A cross pin is wanted that locks a butterfly valve's disc to its stem. It passes through the disc's hub, which is 18 mm across and of 304 stainless, and through the middle of the 12 mm stem, of hardened 420 stainless. Both will be bored to suit your diameter.

The pin takes the full drive torque of 45 Nm, in both directions. It also keeps the stem from being pushed out by line pressure.

It sits in the water, at up to 16 bar and 110 °C, and flow shakes it whenever the valve is part open. If it came out it would go down the customer's pipe, so it must stay in for good; nobody needs to take it apart. One per valve, 2,000 valves a year.

The pin is cut in two places, at the stem's surface, 12 mm apart. With a 5 mm pin each place sees 45,000 / 12 / 19.6 = 191 MPa in shear. A 4 mm pin would see 298 MPa.

Soft 304 yields at about 205 MPa, or 118 MPa in shear, and would fail. Cold-drawn 304 bar has a proof stress of 400 MPa or more, about 230 MPa in shear, so it holds at 5 mm and not at 4. It is also the same steel as the disc, so the two don't corrode each other.

Drawn bar comes to size. It only needs cutting to length, and the holes are made slightly tight on it. After pressing in, both ends are peened over to heads 6 mm across and 0.7 mm high, which can't pass back through the 5 mm hole even if the press fit loosens.

The part in OpenSCAD (millimetres):

```openscad
// Disc pin. As peened over at both ends.

$fn = 96;

DISC_HUB = 18;
DISC_PIN_D = 5;
DISC_PIN_HEAD = [6, 0.7];
HEAD_ROUND = 0.5;

// Points of a rounded outer corner at [u, v], from +x round to +y
function rounded(u, v, radius) = [
    for (i = [0 : $fn / 4])
        let (a = i * 360 / $fn)
        [u - radius + radius * cos(a), v - radius + radius * sin(a)]
];

// Upper half of the profile, as [radius, height]
half = concat(
    [[DISC_PIN_D / 2, DISC_HUB / 2], [DISC_PIN_HEAD[0] / 2, DISC_HUB / 2]],
    rounded(DISC_PIN_HEAD[0] / 2, DISC_HUB / 2 + DISC_PIN_HEAD[1], HEAD_ROUND),
    [[0, DISC_HUB / 2 + DISC_PIN_HEAD[1]]]
);

module pin() {
    rotate_extrude()
        polygon(concat(
            half,
            [for (i = [len(half) - 1 : -1 : 0]) [half[i][0], -half[i][1]]]
        ));
}

pin();
```
